Each pump of the robot needs a duct that leads water up past its impeller and turns it out through a window in the hull. Datum: the shaft's axis, with z = 0 at the hull's flat ceiling; the window faces −y. The impeller is 46 mm across, its blades between z −54.8 and −50.3. Below it a seal boss, 17.4 mm wide, tops out at z −61.2, and water comes in from all round, though least from behind: there a beam 2.2 mm thick crosses at y 30.5, with its top at z −57.2. The window is 64 mm wide, from z −33.2 to −5.2. The wall's inner face is 36.5 mm from the axis at the ceiling and leans 7° outward going down; a 1.2 mm inside radius joins the two. The ceiling, 2.8 mm thick, offers points for 2.9 mm screws at (±35,0) and 3.2 mm locating holes at (±34,−9). Behind the duct it has an opening that starts at y 27; a housing hangs through it down to z −9.2, its near side at y 27.5, and its neck goes on down to z −17.2, from y 30.2. Flow is 100 L/min at 3.5 kPa. It sits in the shade, always wet. 60,000 a year, two per robot.

The hull's ceiling can serve as the duct's roof, so I leave the top open. Barrel and hood then come out of a plain two-part mould. At 3.5 kPa, walls of 2 mm are ample, and in the shade ABS will do.

The barrel's bore is 48 mm at the top and narrows with its draft, which leaves about 0.8 mm round the blades. Its lower mouth is flared to guide the water in. The hood widens by 14° on each side to about 69 mm at the window, so the jet fills all 64. Its floor lies level with the window's lower edge, and its front edge follows the wall's lean with 0.2 mm to spare.

The tip gap depends on position, so two 3 mm pegs locate the duct and the screws only clamp it, through ears 2.4 mm thick.

The model, in CadQuery:

```python
"""Pump duct. A barrel round the impeller, and a hood that turns the jet toward -y; the hull's ceiling is its roof.

The shaft's axis is at x = y = 0. Heights count from the ground under the robot, so the brief's z = 0 is CEILING_Z here, 167.2.
"""

import math
import cadquery as cq


def tan(degrees):
    return math.tan(math.radians(degrees))


def both(x, y):
    return [(x, y), (-x, y)]


WALL = 2.8
THIN = 2.4
DRAFT = 1
COVE = 1.2
CLEAR = 3.3
CROWN_Z = 170
CEILING_Z = CROWN_Z - WALL
OUTLET_Y, OUTLET_LEAN = 80, 7  # from the robot's middle to the outside of the window's wall beside its raised seat, at the hull's top; and the wall's lean
SEAT = 1.6  # round the window the wall stands this much further out
WINDOW_LOW = 134
PUMP_Y = 43
DUCT_BORE, DUCT_WALL, DUCT_Z, DUCT_EAR_X, HOOD_FLARE = 48, 2, 106, 35, 14
DUCT_PEG = (DUCT_EAR_X - 1, -9)
PEG = 3
SHELF_Z = WINDOW_LOW - DUCT_WALL


def level(z):
    return cq.Workplane("XY", origin=(0, 0, z))


def post(d, z0, z1, draft=DRAFT):
    """A round boss or hole from z0 to z1: d across at z0, and narrower toward z1 by its draft."""
    return level(z0).circle(d / 2).extrude(z1 - z0, taper=draft)


def mouth(z):
    """The point (y, z) at which the duct meets the window's wall, measured from the shaft."""
    proud = SEAT - THIN - 0.2
    y = PUMP_Y - OUTLET_Y - proud / math.cos(math.radians(OUTLET_LEAN))
    return y - (CROWN_Z - z) * tan(OUTLET_LEAN), z


def hood(radius, reach, z, draft):
    """A round end about the shaft with flared sides toward -y, from z up to the ceiling, and wider toward it by its draft."""
    flare = math.radians(HOOD_FLARE)
    x, y = radius * math.cos(flare), radius * math.sin(flare)
    corner = (radius / math.sin(flare) + reach) * tan(HOOD_FLARE)
    return (
        level(z)
        .moveTo(corner, -reach)
        .lineTo(x, y)
        .threePointArc((0, radius), (-x, y))
        .lineTo(-corner, -reach)
        .close()
        .extrude(CEILING_Z - z, taper=-draft)
    )


r, reach = DUCT_BORE / 2 + DUCT_WALL, 50
lean = (CEILING_Z - SHELF_Z) * tan(DRAFT)
inner_draft = math.degrees(math.atan(lean / (CEILING_Z - WINDOW_LOW)))

ears = (
    cq.Sketch()
    .push(both(DUCT_EAR_X - 3, DUCT_PEG[1] / 2))
    .rect(15, 18)
    .reset()
    .vertices()
    .fillet(3)
)

# everything beyond the window's wall
mouth_y, mouth_z = mouth(CEILING_Z - COVE)
beyond = (
    cq.Workplane("YZ")
    .polyline([
        mouth(DUCT_Z),
        (mouth_y, mouth_z),
        (mouth_y + 2 * COVE, mouth_z + 2 * COVE),  # clears the radius between the hull's ceiling and the window's wall
        (-2 * reach, mouth_z + 2 * COVE),
        (-2 * reach, DUCT_Z),
    ])
    .close()
    .extrude(reach, both=True)
)

duct = (
    hood(r, reach, SHELF_Z, DRAFT)
    .union(post(2 * r, SHELF_Z, DUCT_Z, 0.5))
    .union(level(CEILING_Z).placeSketch(ears).extrude(-THIN, taper=2))
    .cut(hood(DUCT_BORE / 2, reach + DUCT_WALL, WINDOW_LOW, inner_draft))
    .cut(post(DUCT_BORE, WINDOW_LOW, DUCT_Z, 0.5))
    .cut(post(DUCT_BORE + 1.8, DUCT_Z, DUCT_Z + 3, 30))
    .cut(beyond)
)

pegs = level(CEILING_Z).pushPoints(both(*DUCT_PEG)).circle(PEG / 2).extrude(CROWN_Z - 0.4 - CEILING_Z, taper=3)
holes = level(CEILING_Z).pushPoints(both(DUCT_EAR_X, 0)).circle(CLEAR / 2).extrude(-THIN)

result = duct.union(pegs).cut(holes)
```
